A transparent cover shaped like a shoe is wanted for the right foot of a life-size indoor figure, 12 a year, carrying only its own weight and the odd knock. Taking the leg's axis and the top of the base plate as datum, the foot inside is 56 mm wide and reaches 128 mm forward, and its 44 mm wide bracket, which leans 3.5° inboard from the foot up, rises through the top of the shoe between 23 mm behind and 23 mm ahead of the axis. The cover is lowered over the foot before the leg is fitted, meets two M4 posts ending 42 mm outboard and 16 mm up, at 32 and 92 mm forward, which point outward and 3.5° upward, and must stay below the leg's cover, which starts 118 mm up.

It has to be clear, tough at its screw holes and cheap to tool for a dozen a year, so I vacuum form it in PETG. A 4 mm sheet draws down to a wall of about 1.6 mm.

Forming decides the shape. The shoe is 245 mm long at its lower rim and narrows upward to an opening about 87 x 62 mm outside, so it lifts off its former and leaves room round the bracket. It is about 80 mm high and starts 0.5 mm above the base plate.

The outer side has flat lands for the two screws, square to the posts, with 4.5 mm holes. The lands run on down to the rim, so the wall slides over the posts as the shoe is lowered. The foot widens towards its ball, to look like a shoe rather than a box.

CAD program (build123d, mm):

```python
"""Right shoe. X is forward from the leg's axis; Y is to the figure's left from its middle, with this leg's axis at Y = -149 at the foot;
Z is up from the floor, with the top of the base plate at Z = 82."""

import functools
import math
from bisect import bisect
from itertools import accumulate
from build123d import *

CLEAR = {2: 2.4, 3: 3.4, 4: 4.5, 5: 5.5, 6: 6.6, 8: 9, 10: 11}
X = Vector(1, 0, 0)
Y = Vector(0, 1, 0)
BASE_T = 12
CASTOR_H = 70
BASE_TOP = CASTOR_H + BASE_T
STANCE, SPLAY = 149, 3.5
LEG_T = 3
LEG_CORE = 32
SOLE_T = 8
SOLE_TOP = BASE_TOP + SOLE_T
ANKLE_Z = 176
KNEE_Z = 539
LEG_SEAM = -24
SHOE_WALL, SHOE_POST, SHOE_POSTS, SHOE_POST_Z = 1.6, 20, (32, 92), 97
SHOE_BALL = 0.15  # how much wider the foot is at its ball
SHOE = [(82.5, -55, 190, 41, 0), (95, -54, 186, 39.5, 0), (108, -52, 176, 38, 0), (118, -51, 154, 37, 0), (128, -50, 112, 35.5, -0.5), (140, -48, 72, 34, -1),
        (152, -47, 48, 32.5, -1.5), (162, -46, 41, 31, -2)]  # height, heel, toe, half width, shift


def polar(r, degrees):
    return r * math.cos(math.radians(degrees)), r * math.sin(math.radians(degrees))


def drill(spots, along, d, depth, point=False):
    """Holes from spots along a direction; a blind one ends in the drill's point."""
    tools = [Solid.make_cylinder(d / 2, depth, Plane(p, z_dir=along)) for p in spots]
    if point:
        tools += [Solid.make_cone(d / 2, 0, 0.3 * d, Plane(Vector(p) + along * depth, z_dir=along)) for p in spots]
    add(tools, mode=Mode.SUBTRACT)


def between(rows, at):
    """The sizes at a height, on curves through the rows that never overshoot them."""
    k = min(max(bisect([r[0] for r in rows], at) - 1, 0), len(rows) - 2)
    rate = lambda i, c: (rows[i + 1][c] - rows[i][c]) / (rows[i + 1][0] - rows[i][0])

    def slope(i, c):
        p, q = rate(max(i - 1, 0), c), rate(min(i, len(rows) - 2), c)
        return 2 * p * q / (p + q) if p * q > 0 else 0

    h = rows[k + 1][0] - rows[k][0]
    t = min(max((at - rows[k][0]) / h, 0), 1)
    return [(1 + 2 * t) * (1 - t) ** 2 * rows[k][c] + t * (1 - t) ** 2 * h * slope(k, c) + t * t * (3 - 2 * t) * rows[k + 1][c] + t * t * (t - 1) * h * slope(k + 1, c)
            for c in range(1, len(rows[0]))]


def evenly(points, count):
    """count + 1 points at even steps along a chain of points."""
    run = [0, *accumulate(math.dist(a, b) for a, b in zip(points, points[1:]))]
    spots = [(min(bisect(run, s := run[-1] * k / count), len(run) - 1), s) for k in range(count + 1)]
    return [tuple(a + (b - a) * (s - run[i - 1]) / (run[i] - run[i - 1]) for a, b in zip(points[i - 1], points[i])) for i, s in spots]


def heights(rows, step, low=None):
    """Heights of the sections, closer where the outline turns in."""
    low, high = rows[0][0] if low is None else low, rows[-1][0]
    fine = [(z := low + (high - low) * k / 300, *(0.6 * v for v in between(rows, z))) for k in range(301)]
    return [p[0] for p in evenly(fine, round(sum(math.dist(a, b) for a, b in zip(fine, fine[1:])) / step))]


def oval(degrees, n):
    """A point of the unit superellipse: n = 2 is round, 3 is full."""
    c, s = polar(1, degrees)
    size = (abs(c) ** n + abs(s) ** n) ** (-1 / n)
    return c * size, s * size


def flatten(p, lands, flat, blend, squat=1):
    """Draws a point of a shell onto the flat land (middle, normal) round a screw."""
    for middle, normal in lands:
        off, level = (p - middle).dot(normal), X if abs(normal.X) > abs(normal.Y) else Y
        u = p - middle - normal * off
        t = min(max((math.hypot(u.X, u.Y, u.Z * squat) - flat) / blend, 0), 1)
        if abs(off) < 40:
            p -= level * (off / level.dot(normal) * (1 - t * t * (3 - 2 * t)))
    return p


def inner(grid, wall, closed=False):
    """The sections of a shell's inside."""
    out, count = [], len(grid[0])
    for i, row in enumerate(grid):
        middle, points = sum(row, Vector()) / count, []
        for j, p in enumerate(row):
            along = row[(j + 1) % count] - row[j - 1] if closed else row[min(j + 1, count - 1)] - row[max(j - 1, 0)]
            up = grid[min(i + 1, len(grid) - 1)][j] - grid[max(i - 1, 0)][j]
            level = Vector(along.Y, -along.X).normalized()
            points.append((p, level, wall * math.hypot(1, up.dot(level) / up.Z)))
        way = math.copysign(1, sum((middle - p).dot(level) for p, level, _ in points))
        points = [p + level * (way * deep) for p, level, deep in points]
        if not closed:
            points[0].X = points[-1].X = row[0].X
        out.append(points)
    return out


def curve(points, closed=False):
    return Edge.make_spline(points, periodic=closed, parameters=list(range(len(points) + closed)))


def leg_plate(s, off):
    """A plate whose middle is off outward from the middle of the leg on side s: x forward, y the height, z toward the figure's right."""
    return Pos(0, s * (STANCE + off / math.cos(math.radians(SPLAY))), SOLE_TOP) * Rot(90 + s * SPLAY, 0, 0) * Pos(0, -SOLE_TOP, -LEG_T / 2)


def leg_face(z, s=1, out=1):
    """The face of the leg's outer (out = 1) or inner plate at a height."""
    return leg_plate(s, out * (LEG_CORE / 2 + LEG_T * (0.5 if ANKLE_Z < z < KNEE_Z else 1.5))) * Pos(0, z, LEG_T * (s * out < 0))


def leg_post(z, s=1, x=LEG_SEAM, out=1):
    """Where a shell post stands on that face, and the way it points."""
    face = leg_face(z, s, out)
    return (face * Pos(x, 0, 0)).position, Plane(face).z_dir * (-s * out)


SHOE_LANDS = [(foot + way * (SHOE_POST + SHOE_WALL), way) for foot, way in (leg_post(SHOE_POST_Z, x=x) for x in SHOE_POSTS)]


def shoe_sections():
    grid = []
    for z in heights(SHOE, 7):
        heel, toe, half, shift = between(SHOE, z)
        plan = [((toe if a > 0 else -heel) * a, half * b) for a, b in (oval(180 + k, 2.8) for k in range(361))]
        fine = [(x, STANCE + shift + y * (1 + SHOE_BALL * math.sin(max(x, 0) / 83) ** 2), z) for x, y in plan]
        lands = [(middle + normal.cross(X) * max(middle.Z - z, 0), normal) for middle, normal in SHOE_LANDS]  # they run out at the sole
        grid.append([flatten(Vector(p), lands, flat=12, blend=30) for p in evenly(fine, 56)[:-1]])
    return grid


@functools.cache
def make_left_shoe():
    grid = shoe_sections()
    room = inner(grid, SHOE_WALL, closed=True)
    with BuildPart() as shoe:
        add(Solid.make_loft([Wire([curve(row, True)]) for row in grid]))
        add(Solid.make_loft([Wire([curve(row, True)]) for row in room]), mode=Mode.SUBTRACT)
        for middle, normal in SHOE_LANDS:
            drill([middle + normal * 2], -normal, CLEAR[4], 7)
    return shoe.part


shape = make_left_shoe()

with BuildPart() as twin:
    add(shape)
    mirror(about=Plane.XZ, mode=Mode.REPLACE)

result = twin.part
```
